- Presses a pair of glass plates against a seal by hand, and stays put until pulled.
- Datum: middle of the holder's foot; y outward, z up.
- Glass: outer face at y = 16.3 with a 1 mm gel, 101 mm wide, from z = 4 to 87. Gels of 0.75 and 1.5 mm shift it by −0.25 and +0.5 mm.
- Holder guides: two faces at |x| = 48 to 51, y = 21 + 0.0875 z (5° off vertical), up to z = 59. Side walls at x = ±51.
- A lid closes at z = 97.
- The seal pushes back with about 55 N. A thumb may press down with 100 N.
- The 83 mm wide gel should stay visible and washed by buffer.
- Buffer, 4 to 60 °C. 10,000 a year.

The guides set the slope, so the part is a frame whose rim is cut at the same 5°. I mould it in clear polycarbonate, which keeps the gel in view.

It is 101 mm wide and 75 mm high, 5.8 mm thick at the foot and 12.3 mm at the top. Its foot then seats at z = 12 on a 1 mm gel. Each millimetre down closes 0.09 mm. On a 0.75 mm gel it seats 3 mm lower, on 1.5 mm about 6 mm higher, with 4 mm left under the lid.

A 5° wedge holds when friction on each face exceeds about 0.044 (tan 2.5°), which wet polycarbonate should give on the glass and on the guides; this is to be tested.

The flat side is a 3 mm plate with an 83 × 55 mm window for sight and buffer. A 3 mm rim stands round it. Its sides overlap the guides by about 2.5 mm each, and the hollow behind avoids a thick moulding.

The part in FreeCAD (millimetres):

```python
"""Wedge frame, drawn lying on its flat side.

The origin is the middle of its foot, on the face that meets the glass; y runs up the frame, z outward.
On a 1 mm gel this origin stands at y = 16.3, z = 12 from the holder's datum, which guide_y keeps to.
"""

import math
import FreeCAD as App
import Part
from FreeCAD import Vector

WALL = 3
FINE_DRAFT = 0.5
FOOT_Y = 24
FACE_Y = 11
WEDGE_ANGLE = 5
SLOPE = math.tan(math.radians(WEDGE_ANGLE))
GLASS_W = 101
GLASS_T = 2
GEL_W = 83
GEL_T = 1
GLASS_Y = FACE_Y + 0.3  # the plates lie on the seal, clear of the holder
PACK_Y = GLASS_Y + 2 * GLASS_T + GEL_T
FRAME_Z, FRAME_H, BEAM_H = 12, 75, 10
DOT_X, DOT_Z = 39, 6


def guide_y(z):
    """The sloping face that a wedge bears on."""
    return FOOT_Y - WALL + z * SLOPE


def rounded_rectangle(width, height, radius, z):
    """A wire around the middle of the frame, at height z."""
    x, y = width / 2 - radius, height / 2 - radius
    arcs = []
    for i, (sx, sy) in enumerate([(1, 1), (-1, 1), (-1, -1), (1, -1)]):
        centre = Vector(sx * x, FRAME_H / 2 + sy * y, z)
        arcs.append(Part.makeCircle(radius, centre, Vector(0, 0, 1), 90 * i, 90 * i + 90))
    edges = []
    for i, arc in enumerate(arcs):
        following = arcs[(i + 1) % 4]
        start = arc.valueAt(arc.LastParameter)
        end = following.valueAt(following.FirstParameter)
        edges += [arc, Part.makeLine(start, end)]
    return Part.Wire(edges)


def drafted_block(width, height, radius, z, depth, draft):
    """A rounded block that narrows upwards by the draft angle."""
    inset = depth * math.tan(math.radians(draft))
    bottom = rounded_rectangle(width, height, radius, z)
    top = rounded_rectangle(width - 2 * inset, height - 2 * inset, radius - inset, z + depth)
    return Part.makeLoft([bottom, top], True, True)


low, high = (guide_y(FRAME_Z + z) - PACK_Y for z in (0, FRAME_H))
frame = drafted_block(GLASS_W, FRAME_H, 1, 0, high, FINE_DRAFT)
frame = frame.cut(
    drafted_block(GLASS_W - 2 * WALL, FRAME_H - 2 * WALL, 1, WALL, high, -FINE_DRAFT)
)
floor_edges = [e for e in frame.Edges if abs(e.CenterOfMass.z - WALL) < 0.1]
frame = frame.makeFillet(0.8, floor_edges)

window = Part.Face(rounded_rectangle(GEL_W, FRAME_H - 2 * BEAM_H, 2, 0))
frame = frame.cut(window.extrude(Vector(0, 0, WALL)))

dots = [Part.makeCylinder(1.5, 2, Vector(x, DOT_Z, WALL - 1)) for x in (-DOT_X, DOT_X)]
frame = frame.multiFuse(dots).removeSplitter()

# The rim's sloping edge is the wedge
above = Part.Face(Part.makePolygon([
    Vector(-GLASS_W, -1, low - SLOPE),
    Vector(-GLASS_W, FRAME_H + 1, low + (FRAME_H + 1) * SLOPE),
    Vector(-GLASS_W, FRAME_H + 1, 2 * high),
    Vector(-GLASS_W, -1, 2 * high),
    Vector(-GLASS_W, -1, low - SLOPE),
]))
frame = frame.cut(above.extrude(Vector(2 * GLASS_W, 0, 0)))

result = frame
Part.show(result)
```
